We need the base of a table-top model excavator, 4,000 a year. It lies loose on the desk and must keep the model from tipping forward.

Take the mast's axis as datum, x pointing rearward. Three glued pegs of 5 mm rod stand in the base and rise 10 mm into the parts above: one at x = -26, y = 0, and two at x = 0, y = ±10.

At full reach, with the fork facing inward, everything above the base, payload included, weighs 91 g and acts 152 mm ahead of the mast. The base itself may weigh 90 g at most.

It is stored in a marked shelf bay of 200 x 100 mm, with the mast over the bay's centre, and is lifted in and out by hand. Use is indoors, with some spilled water. Pupils glue the pegs in themselves.

Tipping decides this piece. I want the front edge far forward and the weight behind it, within a bay that also needs finger room.

A board of 180 x 85 mm leaves 10 mm at each end and 7.5 at each side. In 6 mm MDF it weighs about 68 g. About its front edge, 90 mm ahead of the mast, it holds down with 68 x 90 = 6,120 g·mm. The load above tips with 91 x (152 - 90) = 5,640. It stands, with little to spare. A 9 mm sheet would do better but weighs 102 g, over the limit.

The board is crosscut from a ripped strip and drilled in a jig, so the three holes keep their spacing. They are 5.1 mm, which leaves room for glue round a 5 mm peg, and go right through. A 0.3 mm countersink on top helps a pupil start the peg. Bare MDF swells if a spill is left standing, so it needs wiping.

CAD program (build123d, mm):

```python
"""Board."""

from build123d import *

STICK = 10
SLIP_D = 5.1  # takes a peg with glue
LEAD_IN = 0.3  # at the mouths of dowel holes and on the ends of dowels
BOARD_L, BOARD_W = 180, 85
BOARD_T = 6  # the nearest stock sheet
BLOCK_PEG_X = -26
PEGS = [(BLOCK_PEG_X, 0), (0, -STICK), (0, STICK)]

with BuildPart() as board:
    with BuildSketch():
        Rectangle(BOARD_L, BOARD_W)
    extrude(amount=BOARD_T)
    with Locations(*[(x, y, BOARD_T) for x, y in PEGS]):
        CounterSinkHole(SLIP_D / 2, SLIP_D / 2 + LEAD_IN, counter_sink_angle=90)  # for the pegs

result = board.part
```
